Shoppers take packs from the open shelves of a moving shop robot. Design one shelf to serve at all three levels. Datum: the centre of its four fixing points.

- It lies on brackets with M5 threads at 45 mm before and behind the datum and 158 mm to each side. The distance between left and right brackets varies by up to 1.5 mm either way.
- It carries 10 kg.
- Packs must not slide off when the robot brakes or takes a 1:12 ramp.
- The posts' faces are 195 mm to each side. At the top level the screen's back leaves 96 mm ahead.
- The robot turns about a point 35 mm ahead of the datum, and nothing may reach further than 325 mm from there.
- Hands touch every edge.
- 300 a year, indoors; light, since it rides high.

Low weight high up and a flat surface with rims point to folded aluminium sheet: 5052-H32, 2.5 mm thick, laser-cut and powder-coated black. Across the 316 mm between the fixings, 10 kg makes 3.9 N m. The flat, 270 mm wide, takes that at 14 MPa and sags about 1.6 mm, before the rims help. Half the load lies behind the rear fixings, and bends the sheet there to about 10 MPa.

The shelf is 356 mm wide. It reaches 89 mm ahead of the datum, clear of the screen, and 191 mm behind, where shoppers reach in. Square rear corners would sweep 288 mm; rounded to a 110 mm radius they sweep 261.

Four rims, 13 mm high from the underside, keep the packs on. They stop before the round corners, because a press brake folds only straight lines. The left fixings are round 5.5 mm holes that locate the shelf. The right ones are slots that give 1.5 mm each way. Outline and rims have a 0.25 mm edge break for the hands.

CAD program (CadQuery, mm):

```python
"""Shelf. The origin is on the axis about which the robot turns, 35 mm ahead of the brief's datum, at the shelf's underside; +x is the rear, +y the robot's right."""

import math
import cadquery as cq

X, Y, Z = cq.Vector(1, 0, 0), cq.Vector(0, 1, 0), cq.Vector(0, 0, 1)
SIDES = (-1, 1)  # left, right; also front, rear


def corners(a, b, centre=(0, 0)):
    return [(centre[0] + i * a, centre[1] + k * b) for i in SIDES for k in SIDES]


CLEAR = {3: 3.4, 4: 4.5, 5: 5.5, 6: 6.6, 8: 9, 10: 10.5}
EDGE_BREAK = 0.25  # on the cut edges that a hand meets
SLOT_PLAY = 1.5  # each way, in the slotted holes that take up the span between the uprights
CORE_X = 35
SHELF_FRONT, SHELF_REAR, SHELF_SIDE, SHELF_RIM, SHELF_T = -54, 226, 178, 13, 2.5
SIDE_RIM_END, END_RIM_HALF, SHELF_CORNER = 184, 130, 110
SHELF_SCREWS = corners(45, 158, (CORE_X, 0))


def fold(at, out, toward, t, leg, half):
    """A bend and its straight leg, half the length to each side. It starts at a point of the sheet's inner face, heading out, and turns toward that side."""
    r = t  # thin sheet is bent at its thickness
    s = math.sin(math.radians(45))
    return (
        cq.Workplane(cq.Plane(origin=at, xDir=out, normal=out.cross(toward)))
        .workplane(offset=-half)
        .moveTo(0, -t)
        .threePointArc(((r + t) * s, r - (r + t) * s), (r + t, r))
        .lineTo(r + t, r + leg)
        .lineTo(r, r + leg)
        .lineTo(r, r)
        .threePointArc((r * s, r - r * s), (0, 0))
        .close()
        .extrude(2 * half)
    )


bend = 2 * SHELF_T
front, rear, side = SHELF_FRONT + bend, SHELF_REAR - bend, SHELF_SIDE - bend
shelf = (
    cq.Workplane("XY")
    .moveTo(SIDE_RIM_END, -side)
    .lineTo(front, -side)
    .lineTo(front, side)
    .lineTo(SIDE_RIM_END, side)
    .radiusArc((rear, END_RIM_HALF), SHELF_CORNER)
    .lineTo(rear, -END_RIM_HALF)
    .radiusArc((SIDE_RIM_END, -side), SHELF_CORNER)
    .close()
    .extrude(SHELF_T)
)
shelf = shelf.cut(
    cq.Workplane("XY").pushPoints([(front, s * side) for s in SIDES]).circle(3).extrude(SHELF_T)
)

# The holes for the brackets' screws: round ones on the left locate the sheet, slots on the right take up the span.
shelf = shelf.cut(
    cq.Workplane("XY")
    .pushPoints([p for p in SHELF_SCREWS if p[1] < 0])
    .circle(CLEAR[5] / 2)
    .extrude(SHELF_T)
)
shelf = shelf.cut(
    cq.Workplane("XY")
    .pushPoints([p for p in SHELF_SCREWS if p[1] > 0])
    .slot2D(2 * SLOT_PLAY + CLEAR[5], CLEAR[5], 90)
    .extrude(SHELF_T)
)
shelf = shelf.edges(cq.selectors.RadiusNthSelector(-1)).chamfer(EDGE_BREAK)

rims = [((rear, 0), X, END_RIM_HALF), ((front, 0), X * -1, side - 3)] + [
    (((front + 3 + SIDE_RIM_END) / 2, s * side), Y * s, (SIDE_RIM_END - front - 3) / 2) for s in SIDES
]
for at, out, half in rims:
    rim = fold((*at, SHELF_T), out, Z, SHELF_T, SHELF_RIM - bend, half)
    rim = rim.edges(">Z").sort(lambda e: e.Length())[:2].fillet(3)
    rim = rim.edges(">Z").sort(lambda e: e.Length())[-2:].chamfer(EDGE_BREAK)
    shelf = shelf.union(rim)

result = shelf
```
